- Closes the underside and front of a belt drive, below a guard that comes off for service. This piece stays on the chassis.
- Datum: the axis of the belt pulley, which is 167 mm across.
- It bridges the 73 mm between the chassis wall and a closing plate. Both can be cut to whatever line it takes, and it is welded to both.
- The removable guard's edge ends at two places, where this piece continues it flush: 145 mm ahead of the datum and 20 mm below it, and 111 mm behind and 121 mm below.
- The mower's head swings past in front and below. Its nearest beam passes 164.5 mm from the datum, and at its lowest is still over 120 mm ahead of it.
- Fingers, grass and wire must stay out. It carries no load beyond knocks.
- 200 a year, outdoors.

The two ends fix where the strip starts and finishes; the question is how to turn the corner between them. A sharp corner would lie √(145² + 121²) = 189 mm from the axis, in the path of the head's beam. I roll the corner to a 90 mm outside radius instead. The corner's farthest point is then 153 mm out, and the beam passes with 11 mm to spare. The strip's rear end lies farther out, at 163.5 mm, but the beam never swings that far back.

From there the piece is simple: a 73 mm wide strip of 2 mm DC01, laser-cut and rolled once, with a short upright leg in front and a long flat one below. The sheet matches a light guard's duty and welds easily along both edges.

Below the pulley the inside keeps 35 mm of air, so belts can flap without rubbing.

Each end stops 1 mm short of the removable guard. The guard can then be taken off and refitted without scraping the paint, and the gap is too narrow for a finger.

The model, in OpenSCAD:

```openscad
// Guard chin. x runs rearward from the pulley's axis, y up from the ground, with that axis at PIVOT_Z, and z from the chassis wall out to the closing plate.

$fn = 192;

PIVOT_Z = 387;
WALL_Y = 155;
GUARD_T = 2;
BODY_GUARD_Y = -230;
BODY_GUARD_R = 145;
BODY_GUARD_EYE = 222;
BODY_GUARD_END = [BODY_GUARD_EYE / 2, 266];
CHIN_TOP = PIVOT_Z - 20;  // below this the guard's nose is part of the chassis
CHIN_R = 90;
CHIN_SEAM = 1;

// The chin's line from its top round to its rear end, moved inward by offset.
function chin_line(offset) = [
    [-BODY_GUARD_R + offset, CHIN_TOP - CHIN_SEAM],
    for (k = [0 : $fn / 4])
        let (a = 180 + k * 360 / $fn)
        [-BODY_GUARD_R + CHIN_R, BODY_GUARD_END.y + CHIN_R]
            + (CHIN_R - offset) * [cos(a), sin(a)],
    [BODY_GUARD_END.x - CHIN_SEAM, BODY_GUARD_END.y + offset]
];

function reversed(points) = [for (k = [len(points) - 1 : -1 : 0]) points[k]];

// The section of a strip whose outer face follows the chin's line.
module rim(thickness) {
    polygon(concat(chin_line(0), reversed(chin_line(thickness))));
}

linear_extrude(height = -BODY_GUARD_Y - GUARD_T - WALL_Y)
    rim(GUARD_T);
```
